- Gives a robotic finger its grip on small objects, such as a painted wooden cube of 25 mm.
- It sits on a nylon finger bone that ends in a ball of Ø8.2 mm on a neck of Ø7.4 mm.
- Datum: the ball's centre. The bone's end face, 9.6 x 9.2 mm, lies 3.4 mm behind it.
- Pinch: up to 5 N, from the front or the palm side. Two tips hold 0.1 kg between them.
- It wears, and must be changed by hand without tools or glue.
- Indoors, touched by many people, wiped clean.
- 25 a year, five on each hand, all alike.

Grip on painted wood, wiping and a stretch fit all point to silicone. At 25 a year of one kind, a simple two-part press mould is worth having.

The tip is a round cap of 5.8 mm radius about the ball's centre, so it touches alike from the front and from below. That leaves 1.7 mm of silicone over the ball, enough to give way round an edge.

Inside it copies ball and neck. To go on, the neck's bore stretches from 7.4 to 8.2 mm, about 11 percent, which fingers can manage; then it closes behind the ball and holds without glue. The moulding strips off its core in the same way.

The rear is flat and sits against the bone's end face. From the widest point the outside tapers to 5.3 mm radius there, so the mould parts at the widest place and both halves release.

The model, in OpenSCAD:

```openscad
// Fingertip.

$fn = 96;

TIP_X = 17.6;
TIP_R = 5.8;
TUFT_R = 4.1;
TUFT_NECK_R = 3.7;
TIP_FROM = 14.2;

// The knob at the end of a finger, in half section about its centre.
module tuft() {
    neck = TIP_X - TIP_FROM + 1;
    circle(TUFT_R);
    translate([-TUFT_NECK_R, -neck])
        square([2 * TUFT_NECK_R, neck]);
}

module tip() {
    rotate_extrude()
        difference() {
            polygon(concat(
                [[0, TIP_FROM - TIP_X], [TIP_R - 0.5, TIP_FROM - TIP_X]],
                [for (i = [0 : $fn / 4]) TIP_R * [cos(i * 360 / $fn), sin(i * 360 / $fn)]]
            ));
            tuft();
        }
}

tip();
```
